This gear drives the hollow input shaft of a robot's base reducer, 300 a year, running in grease at up to 900 rpm with a peak torque of 48 N m. Measured upward from the shaft's flange face, a journal of 60.02 mm rises 29 mm, the flange has six M5 threads on an 82 mm circle, and the driving pinion (24 teeth, module 1.5, 20°) stands 78 mm from the axis with its teeth from -1.5 to 16.5 mm. A ball bearing of 60 × 78 × 10 mm is pressed on the same journal afterwards; its inner ring must rest 19 mm above the flange on a shoulder 64 mm across, while its outer ring touches nothing that turns with the shaft.

A centre distance of 78 mm at module 1.5 means 104 teeth in the pair, so this gear has 80. At peak the tooth force is 48 / 0.06 = 800 N. Over a 16 mm face that gives a contact stress near 640 MPa, too much for soft steel, so I use 16MnCr5, turned, hobbed and case-hardened. The teeth aren't ground afterwards; thinning them by 0.07 mm leaves room for distortion.

The 16 mm face lies within the pinion's 18 mm. A collar 64 mm across and 3 mm high carries the bearing's inner ring and keeps the outer ring off the gear. The bearing reaches about 2 mm over the inner edge of the screw heads, so the six heads sit in counterbores 5.5 mm deep, 0.5 mm under the face. The bore is 60.04 mm, a sliding fit that centres the teeth. Its play is only 0.02 mm, less than hardening can distort it, so the bore is ground after hardening, with the gear held true by its teeth. Friction carries the torque: 48 / (6 × 0.15 × 0.041) = 1.3 kN a screw.

The model, in CadQuery:

```python
"""J1 centre gear."""

import math
import cadquery as cq

LEAD_IN = 0.5
SLIP, PRESS = 0.02, 0.02  # play of a hub on a bought shaft, and the grip of a bearing's seat
CLEARANCE = {3: 3.4, 4: 4.5, 5: 5.5, 6: 6.6, 8: 9, 10: 11, 14: 15.5}
COUNTERBORE = {3: 6, 4: 8, 5: 10}


class J1:
    journal = 60
    gear_seat = 138
    gear_pcd = 82


class GEARS:
    module = 1.5
    wheel = 80
    backlash = 0.07
    wheel_width = 16
    blend = 0.8


J1_SHOULDER = 64


class TURRET:
    bearing_z = 157


def gear_outline(teeth):
    """Involute teeth, 20 degrees; the first stands on x."""
    module, pressure = GEARS.module, math.radians(20)
    pitch = module * teeth / 2
    base, root, tip = pitch * math.cos(pressure), pitch - 1.25 * module, pitch + module

    def involute(angle):
        return math.tan(angle) - angle

    def half_tooth(radius):
        return (math.pi * module - GEARS.backlash * 2) / (4 * pitch) + involute(pressure) - involute(math.acos(min(base / radius, 1)))

    radii = [root + (tip - root) * k / 5 for k in range(6)]
    flanks = [[[(r * math.cos(turn + side * half_tooth(r)), r * math.sin(turn + side * half_tooth(r))) for r in radii] for side in (-1, 1)]
              for turn in (2 * math.pi * k / teeth for k in range(teeth))]
    outline = cq.Workplane("XY").moveTo(*flanks[0][0][0])
    for (rising, falling), (following, _) in zip(flanks, flanks[1:] + flanks[:1]):
        outline = (
            outline.spline(rising[1:], includeCurrent=True)
            .lineTo(*falling[-1])
            .spline(falling[-2::-1], includeCurrent=True)
            .lineTo(*following[0])
        )
    return outline.close()


GEAR_GRIP, GEAR_COLLAR = GEARS.wheel_width - 5.5, (J1_SHOULDER, TURRET.bearing_z - J1.gear_seat)

# toothed wheel with its collar
gear = gear_outline(GEARS.wheel).extrude(GEARS.wheel_width)
collar = (
    cq.Workplane("XY", origin=(0, 0, GEARS.wheel_width))
    .circle(GEAR_COLLAR[0] / 2)
    .extrude(GEAR_COLLAR[1] - GEARS.wheel_width)
)
gear = gear.union(collar).edges("%CIRCLE").edges("<Z").fillet(GEARS.blend)

# bore for the journal, with its lead-in at the bottom
gear = (
    gear.faces(">Z").workplane(origin=(0, 0, 0))
    .hole(J1.journal + PRESS + SLIP)
    .faces("<Z").edges("%CIRCLE")
    .chamfer(LEAD_IN)
)

# counterbored screw holes
gear = (
    gear.copyWorkplane(cq.Workplane("XY", origin=(0, 0, GEARS.wheel_width)))
    .polarArray(J1.gear_pcd / 2, 0, 360, 6)
    .cboreHole(CLEARANCE[5], COUNTERBORE[5], GEARS.wheel_width - GEAR_GRIP)
)

result = gear
```
